We need the body of a 65 g three-wheeled toy car for dry, hard floors, 2,000 a year. Measured from the middle of the rear axle, it carries two 2 mm cross shafts, at 0 and 14 mm forward on one level, each loaded with about 1 N and turning a 21 mm gear inside the body between collars 25.5 mm apart; two brackets stand on it 12 mm up, each on an M2 screw, 3.5 mm behind and 37.5 mm ahead, and three 1.2 mm leads enter from above 23 mm ahead. From below come snap-on floor covers between 13 mm behind and 50 mm ahead, with their upper face 3.1 mm down and barbs 11 mm to each side whose undersides are 1.75 mm down, and a motor mount that must keep its distance from the shafts, with 4 mm wide keys 33.5 mm ahead that reach 11.4 mm to each side.

Shafts, brackets and covers all need one straight box that is open below, and PVC cable trunking of 25 x 16 mm is that box already. I saw it 67.8 mm long at the roof and lay it upside down. The gears reach 10.5 mm up and the roof's underside is at 11.1 mm, so they clear it by 0.6 mm.

The bearings are plain 2.1 mm holes through the 0.9 mm walls. One newton on 2 x 0.9 mm is under 0.6 MPa, so they need no bushes. The lips are necked in and end in 0.3 mm hooks, which go under the covers' barbs.

Each lip has a slot 4.15 mm wide for the mount's key, with a lead-in at its mouth. A jig that holds the piece by lips and slots takes the bearings in line, so the distance from keys to shafts repeats. The leads' hole is 4.5 mm and countersunk, so that its edge doesn't chafe them.

The part in build123d (millimetres):

```python
"""Channel."""

from math import radians, tan
from build123d import *

WALL = 0.9
HALF = 12.5
ROOF, FLOOR = 12, -4
DECK = FLOOR + WALL  # the channel's lips stand on it
CHANNEL_DEPTH = ROOF - DECK
CREASE_DEPTH, NECK_DEPTH, HOOK_DEPTH = 11.2, 12.4, 13.8
NECK_HALF = 11
HOOK = 0.3  # how far each hook reaches under the lid's barb
NOSE, NOSE_RAKE = 55.3, 17
TAIL, TAIL_RAKE = -12.5, 10
KEY_AT = 33.5
KEY_WIDTH = 4
KEY_PLAY = 0.15
KEY_SLOT_TOP = -1.5
LEAD_HOLE_AT, LEAD_HOLE, LEAD_HOLE_EDGE = 23, 4.5, 0.3
BEARING_HOLE = 2.1
LEAD_IN = 0.3
SCREW_HOLE = 2.2
MODULE = 0.5
GEAR_TEETH, SMALL_TEETH = 40, 16
COUNTERSHAFT = MODULE * (GEAR_TEETH + SMALL_TEETH) / 2
PANEL_SCREW = 37.5
LOOP_AT = -3.5


def tan_of(angle):
    return tan(radians(angle))


LID_NOSE = NOSE - (ROOF - FLOOR) * tan_of(NOSE_RAKE)


def both_sides(points):
    """Closes a half outline about its first coordinate's zero."""
    return [*points, *[(-a, b) for a, b in reversed(points)]]


def channel_outline(top):
    """The channel's corners in (left, up): web, walls, and necked lips that end in hooks."""
    inner, foot = NECK_HALF - WALL, top - CHANNEL_DEPTH
    return both_sides([
        (HALF - WALL, top - WALL), (HALF - WALL, top - CREASE_DEPTH + WALL / 2), (inner, top - NECK_DEPTH + WALL / 2),
        (inner, foot), (NECK_HALF, foot), (NECK_HALF + HOOK, foot + HOOK), (NECK_HALF + HOOK, top - HOOK_DEPTH),
        (NECK_HALF, top - HOOK_DEPTH), (NECK_HALF, top - NECK_DEPTH), (HALF, top - CREASE_DEPTH), (HALF, top)])


def channel_section(top):
    with BuildSketch() as section:
        Polygon(*channel_outline(top), align=None)
        fillet(section.vertices().group_by(Axis.Y)[-1], WALL)
    return section.sketch


depth, slot = ROOF - FLOOR, (KEY_WIDTH + KEY_PLAY) / 2
with BuildPart() as channel:
    with BuildSketch(Plane.YZ.offset(TAIL)):
        add(channel_section(ROOF))
    extrude(amount=NOSE - TAIL)
    with BuildSketch(Plane.XZ):  # raked ends
        Polygon((TAIL, ROOF), (TAIL + depth * tan_of(TAIL_RAKE), FLOOR), (LID_NOSE, FLOOR), (NOSE, ROOF), align=None)
    extrude(amount=2 * HALF, both=True, mode=Mode.INTERSECT)
    with BuildSketch(Plane.XZ):  # a slot with a lead-in in each lip, for the motor stop's keys
        Polygon(*[(KEY_AT + x, z) for x, z in both_sides([(slot + LEAD_IN, DECK), (slot, DECK + LEAD_IN), (slot, KEY_SLOT_TOP)])], align=None)
    extrude(amount=2 * HALF, both=True, mode=Mode.SUBTRACT)
    with BuildSketch(Plane.XZ):  # bearings of axle and countershaft
        with Locations((0, 0), (COUNTERSHAFT, 0)):
            Circle(BEARING_HOLE / 2)
    extrude(amount=2 * HALF, both=True, mode=Mode.SUBTRACT)
    with Locations((LOOP_AT, 0, ROOF), (PANEL_SCREW, 0, ROOF)):
        Hole(SCREW_HOLE / 2, 2 * WALL)
    with Locations((LEAD_HOLE_AT, 0, ROOF)):  # countersunk, so that it doesn't chafe the leads
        CounterSinkHole(LEAD_HOLE / 2, LEAD_HOLE / 2 + LEAD_HOLE_EDGE, 2 * WALL, 90)

result = channel.part
```
